A truck's plastic console has a slot, 125 mm wide and open to the rear, so that it can be drawn off forwards past a fixed 120 mm square post with 12 mm corners; this part closes the slot behind the post. The console's top is 4 mm thick and lies on a steel rail, 20 mm wide, whose centre line is 29 mm behind the post's rear face; the console ends 53 mm behind that face, with a moving lift mast 12 mm further back. It carries no load but a resting hand, must come off before the console does, and is needed 300 times a year.

The gap to be closed is flat, so a flat piece of 4 mm ABS does it, laser-cut and painted like the console. Its top then lies level with the console's, on the same rail.

It is 124 mm wide, which leaves 0.5 mm on each side of the slot. Towards the post the gap is 2.5 mm, since the post is screwed to the welded frame and may stand a little off its place. The front edge follows the post's round corners with two thin horns, 8 mm long, so that no open triangles remain there.

At the rear it ends in line with the console and keeps the same 12 mm from the moving mast.

Two M5 screws, 76 mm apart, hold it on the rail's centre line. They go in from above, so the filler lifts off by itself and frees the slot.

CAD program (CadQuery, mm):

```python
"""Console filler, drawn in its place on the truck: z is the height above the floor, +y points to the rear, and the post's rear face is at y = -195."""

import cadquery as cq

SIDES = (1, -1)
COVER_T = 4
TOP_Z = 1390
COVER_GAP = 2.5  # between a cover and what the welded frame carries
CONSOLE_END_Y = -142
FILLER_SCREW_X = 38
CONSOLE_SCREW_Y = -166
POST_Y = -255
POST_W = 120
POST_R = 12
CLEARANCE = {3: 3.4, 4: 4.5, 5: 5.5, 6: 6.6, 8: 9, 10: 11, 12: 13.5, 16: 17.5}

FILLER_SEATS = [(s * FILLER_SCREW_X, CONSOLE_SCREW_Y) for s in SIDES]
POST_SLOT_W, POST_SLOT_R = POST_W + 2 * COVER_GAP, POST_R + COVER_GAP

x, y = POST_SLOT_W / 2 - 0.5, POST_Y + POST_SLOT_W / 2

post_slot = (
    cq.Workplane("XY", origin=(0, POST_Y, TOP_Z))
    .rect(POST_SLOT_W, POST_SLOT_W)
    .extrude(-COVER_T)
    .edges("|Z")
    .fillet(POST_SLOT_R)
)

result = (
    cq.Workplane("XY", origin=(0, 0, TOP_Z))
    .polyline([(x, y - 8), (x, CONSOLE_END_Y), (-x, CONSOLE_END_Y), (-x, y - 8)])
    .close()
    .extrude(-COVER_T)
    .cut(post_slot)
    .faces(">Z")
    .workplane(origin=(0, 0, TOP_Z))
    .pushPoints(FILLER_SEATS)
    .hole(CLEARANCE[5])
)
```
